Background: this is the port skin beside the cockpit of a cargo aircraft, between the cabin and the engine bay. Lengths run forward from its rear edge, heights from the cabin's belly.

- Length 1,381 mm. It fills the side between the corner panels, from height 240 to 1,888 at the rear and 524 to 1,123 at the front. Those panels lap 25 mm under it.
- The side runs straight for 127 mm, then has to lean inward by 7.9° before the front.
- Frames touch it at 0, 249, 799 and 1,349. The one at 799 ends at height 1,110.
- The pilot needs a side view, above height 1,110, through a flat bonded pane.
- Shear from the nose's weight at 3.4 g: 6.5 kN.
- Weather and stones outside.
- Six a year.

A panel that bends in one direction only can be laser-cut flat and rolled, so I keep all the curvature in plan. The skin is straight at the rear, turns on a 2,500 mm radius between 127 and 469 mm, and runs straight again to the front.

The window starts at 509 mm. It therefore lies wholly on the straight part, and a flat pane beds on it without being forced. It is a right-angled triangle of 520 x 430 mm, because the roof falls away forward. Its sill at height 1,130 clears the top of the short frame. The corners have radii of 30 and 40 mm, so that cracks do not start there.

The sheet is 5052-H32, 1.2 mm thick. At the front edge, the shallowest place, the shear is 6,500/(598 × 1.2) = 9 MPa. Strength is no issue, but the sheet does buckle between frames. The front bay is 550 mm long and about 820 mm deep on average. With hinged edges it buckles at 7.1 × 0.92 × 70,000 × (1.2/550)² = 2.2 MPa, and with clamped ones at 3.5 MPa. The mean shear there is 6,500/(820 × 1.2) = 6.6 MPa, so the skin starts to fold between 1.1 and 1.8 g and carries the rest as diagonal tension. Whether the folds loosen the pane or the frames' joints at 3.4 g is left to a test.

CAD program (CadQuery, mm):

```python
"""Nose side left.

x runs forward from the upper wing's leading edge, so the panel's rear edge is at x = 51; y runs to port from the aircraft's middle, z up from the cabin's belly.
"""

import math
from functools import cache
import cadquery as cq

SKIN = 1.2
PLAN = ((-8020, 12), (-3900, 770, 9000), (350, 770, 2500), (3250, 370, 700), (3500, 240))
KEEL = ((-8020, 645), (-3500, 0, 14000), (500, 0, 2000), (3250, 520, 700), (3500, 660))
ROOF = ((-8020, 1145), (-1800, 2130, 6000), (200, 2130, 700), (1250, 1490, 300), (3250, 1280, 700), (3500, 1140))
CORNER = ((-8100, -3), (-7100, 120, 1500), (-3900, 240, 9000), (350, 240, 2500), (2350, 440, 3000), (3250, 360, 700), (3500, 232))
NOSE = (51, 1432)
COCKPIT_WINDOW = ((560, 1130, 40), (1080, 1130, 30), (560, 1560, 30))
UP = cq.Vector(0, 0, 1)


def between(pair, part):
    return pair[0] + (pair[1] - pair[0]) * part


def steps(first, last, pitch):
    count = max(math.ceil(abs(last - first) / pitch), 1)
    return [between((first, last), k / count) for k in range(count + 1)]


def turn_of(into, out):
    return math.atan2(into.cross(out).z, into.dot(out))


@cache
def legs(line):
    """The straights and arcs of a line, as (start, end, centre)."""
    points = [cq.Vector(*corner[:2]) for corner in line]
    start, found = points[0], []
    for a, b, c, corner in zip(points, points[1:], points[2:], line[1:]):
        into, out, radius = (b - a).normalized(), (c - b).normalized(), corner[2]
        turn = turn_of(into, out)
        reach = radius * abs(math.tan(turn / 2))
        bend = b - into * reach
        found.append((start, bend, None))
        start = b + out * reach
        found.append((bend, start, bend + UP.cross(into) * math.copysign(radius, turn)))
    return [*found, (start, points[-1], None)]


def level(line, u):
    """The height at u of a line that runs toward +u."""
    start, end, centre = next(leg for leg in legs(line) if u <= leg[1].x)
    if centre is None:
        return between((start.y, end.y), (u - start.x) / (end.x - start.x))
    return centre.y + math.copysign(math.sqrt((start - centre).Length ** 2 - (u - centre.x) ** 2), start.y - centre.y)


def side_blank():
    """The panel's side view, between the curves where the rounded corners of the belly and the roof begin."""
    xs = steps(NOSE[0] - 5, NOSE[1] + 5, 60)
    low = [(x, level(KEEL, x) + level(CORNER, x)) for x in xs]
    high = [(x, level(ROOF, x) - level(CORNER, x)) for x in xs]
    return (
        cq.Workplane("XZ")
        .spline(low)
        .lineTo(*high[-1])
        .spline(high[-2::-1], includeCurrent=True)
        .close()
        .extrude(-1000)
    )


def bent_sheet():
    """The skin along the plan line, with its ends square to the sheet."""
    rear, front = (cq.Vector(x, level(PLAN, x)) for x in NOSE)
    # the one bend within the nose
    start, end, centre = next(leg for leg in legs(PLAN) if leg[2] is not None and leg[0].x > NOSE[0])
    rear_in = (centre - start).normalized() * SKIN
    front_in = (centre - end).normalized() * SKIN
    return (
        cq.Workplane("XY")
        .moveTo(rear.x, rear.y)
        .lineTo(start.x, start.y)
        .tangentArcPoint(end, relative=False)
        .lineTo(front.x, front.y)
        .lineTo(front.x + front_in.x, front.y + front_in.y)
        .lineTo(end.x + front_in.x, end.y + front_in.y)
        .tangentArcPoint(start + rear_in, relative=False)
        .lineTo(rear.x + rear_in.x, rear.y + rear_in.y)
        .close()
        .extrude(2300)
    )


def cockpit_window():
    """The window's cutter, square to the side panel."""
    x = COCKPIT_WINDOW[0][0]
    slope = (level(PLAN, x + 1) - level(PLAN, x - 1)) / 2
    plane = cq.Plane(origin=(x, level(PLAN, x), 0), xDir=(1, slope, 0), normal=(slope, -1, 0))
    corners = [(u - x, v) for u, v, _ in COCKPIT_WINDOW]
    window = (
        cq.Sketch()
        .polygon([*corners, corners[0]])
        .vertices("<X and <Y")
        .fillet(COCKPIT_WINDOW[0][2])
        .reset()
        .vertices(">X or >Y")
        .fillet(COCKPIT_WINDOW[1][2])
        .reset()
    )
    return cq.Workplane(plane).placeSketch(window).extrude(20, both=True)


result = bent_sheet().intersect(side_blank()).cut(cockpit_window())
```
